An insulator is wanted between a rotor's field coil and the steel pole at each of its ends, so 200,000 a year. It goes on after winding.

Distances run from the rotor's middle plane. The spool's flange ends at 13.64, radius 36.6. The pole's face is turned at 14.5 out to radius 28; further out it is a raw forging at 15.2, give or take 0.5. The pole's hub is 45 across with a 1.2 fillet at the face.

Six claws, 60° apart, reach back over the coil. Their undersides slope from radius 38.5 at the face to 45 at -14.5, and are 25 wide at the root and about 15 at the middle plane. The coil's outside is at radius 36.4.

Between the claws the spool has keys at radius 34.5 to 35.5, up to 11.8 wide, and 3 mm pegs. These must pass, and may turn the part. It sees 160 °C and 12,000 rpm.

At the claw roots the coil is less than 3 mm from steel, so the cap is a star with a flap under each claw. It is moulded in PA6-GF30 with the flaps already down, as this nylon would crack if folded. Their slope lets a straight-pull mould open.

A 0.9 wall fills the gap between flange and turned face with 0.04 of pinch. Each flap presses on its claw at the tip and stands 0.2 clear at the root, so the steel carries it at speed. It is about 28 wide at the root, to overhang the claw's edges, and stops at -1.5, where the claw is already 5.7 from the coil.

The forged face varies, so 18 thin ribs, 0.8 wide and 0.7 high, back the star there: three behind each flap. They crush where the forging stands proud. Six 12.2 mm scallops let keys and pegs through.

The model, in CadQuery:

```python
"""Bobbin cap. A flap lies against each claw, which carries it at speed; the scallops between them take the bobbin's keys and pegs."""

import cadquery as cq

pole_d = 94.5
claws = 6
pole_r, claw_pitch = pole_d / 2, 360 / claws
tip_z = -14.5
tip_under_r = 45
disc_z = 14.5
root_under_r = 38.5
hub_r = 22.5
hub_fillet = 1.2
pad_h = 0.7
wire_pitch = 0.91
turns = 26
coil_w = (turns + 1.5) * wire_pitch
pinch = 0.04
cap_t, cap_corner, scallop_r, scallop_d = 0.9, 2, 35.8, 12.2
cap_ribs, cap_rib_w, cap_rib_r = 4 * claws, 0.8, (30, 36.4)  # three behind each flap back the star on the forged disc, and crush where that stands proud
flap_l, flap_root, flap_tip = 14, 30, 16
flap_play = 0.2  # each flap presses on its claw from the tip, and leaves the forging so much play at the root
window_z = coil_w / 2
flange_z = disc_z + pinch - cap_t
flap_z = window_z - flap_l


def under_claw_r(z):
    return root_under_r + (tip_under_r - root_under_r) * (disc_z + pad_h - z) / (disc_z + pad_h - tip_z)


def cap_form(wall=0):
    """The hollow of a pole, from the bobbin's seat along the undersides of the claws, less a wall."""
    top = disc_z + pinch - wall
    return (
        cq.Workplane("XZ")
        .polyline([
            (0, top),
            (under_claw_r(top) - flap_play - wall, top),
            (under_claw_r(flap_z) + pinch - wall, flap_z),
            (0, flap_z),
        ])
        .close()
        .revolve(360, (0, 0, 0), (0, 1, 0))
        .faces(">Z")
        .edges()
        .fillet(cap_corner - wall)
    )


flap = (
    cq.Workplane("YZ")
    .polyline([(-flap_root / 2, flange_z), (-flap_tip / 2, flap_z), (flap_tip / 2, flap_z), (flap_root / 2, flange_z)])
    .close()
    .extrude(pole_r)
)
cap = cq.Workplane("XY", origin=(0, 0, flange_z)).circle(pole_r).extrude(2 * cap_t)
for i in range(claws):
    cap = cap.union(flap.rotate((0, 0, 0), (0, 0, 1), (i + 0.5) * claw_pitch))
cap = cap.intersect(cap_form().cut(cap_form(cap_t)))

ribs = (
    cq.Workplane("XY", origin=(0, 0, flange_z + cap_t))
    .polarArray(sum(cap_rib_r) / 2, 0, 360, cap_ribs)
    .rect(cap_rib_r[1] - cap_rib_r[0], cap_rib_w)
    .extrude(pad_h)
)
holes = (
    cq.Workplane("XY")
    .circle(hub_r + hub_fillet)
    .polarArray(scallop_r, 0, 360, claws)
    .circle(scallop_d / 2)
    .extrude(pole_r, both=True)
)

result = cap.union(ribs).cut(holes)
```
